Behind each suction pad of a sheet lifter, something must connect the pad's aluminium disc to the sliding post that carries it.

Work from the pad's axis and the disc's flat rear face. The disc has eight M5 threads on a 150 mm circle, one of them level with the axis. A hose fitting, up to 15 mm across its corners, screws into the disc 60 mm above the axis, and its hose passes 7 mm behind the disc. The post has a 19.9 mm shoulder and a neck 13.7 mm across and 3.5 mm long, with a flat 5.35 mm above the axis. An M8 screw with a 24 mm washer pulls the post on from the disc's side, where there is a recess for it.

The post must not turn. At full stroke a 30 mm steel ring strikes this part from behind. The load is 745 N downward, 25 mm in front of the post's shoulder. 240 a year; indoors.

A flat disc answers all of this, laser cut from 4 mm S235 with no second operation except coating.

The thickness follows from the post's neck. At 4 mm the plate is half a millimetre thicker than the neck is long, so the M8 screw clamps the plate between washer and shoulder. It also stays under the hose, which passes at 7 mm.

The centre hole is 14 mm with a flat at 5.5 mm. This D shape stops the post from turning without a key or pin, and the laser cuts it for nothing. The seat stays free of paint, so the clamped joint can't settle.

The load gives 745 N x 25 mm = 19 N m. Shared by eight screws on a 150 mm circle, the worst sees about 62 N. Their holes are 5.5 mm, and the 172 mm outside diameter leaves 11 mm from hole centre to edge. A 16 mm hole clears the hose fitting.

The model, in CadQuery:

```python
"""Mount plate."""

import math
import cadquery as cq

FLAT = 4
CLEAR = {3: 3.4, 4: 4.5, 5: 5.5, 6: 6.6}
MOUNT_D, PAD_SCREWS, PAD_SCREW_R = 172, 8, 75
PORT_R, PORT_CLEAR = 60, 16
NECK_HOLE = 14
NECK_FLAT = 1.5

PAD_SCREW_AT = [(PAD_SCREW_R * math.cos(k * math.tau / PAD_SCREWS), PAD_SCREW_R * math.sin(k * math.tau / PAD_SCREWS)) for k in range(PAD_SCREWS)]
ports = [PORT_R]

# the flat for the post's neck
flat_y = NECK_HOLE / 2 - NECK_FLAT
flat_x = math.sqrt((NECK_HOLE / 2) ** 2 - flat_y**2)

plate = (
    cq.Workplane("XY")
    .circle(MOUNT_D / 2)
    .pushPoints(PAD_SCREW_AT)
    .circle(CLEAR[5] / 2)
    .pushPoints([(0, y) for y in ports])
    .circle(PORT_CLEAR / 2)
    .moveTo(-flat_x, flat_y)
    .threePointArc((0, -NECK_HOLE / 2), (flat_x, flat_y))
    .close()
    .extrude(FLAT)
)

result = plate
```
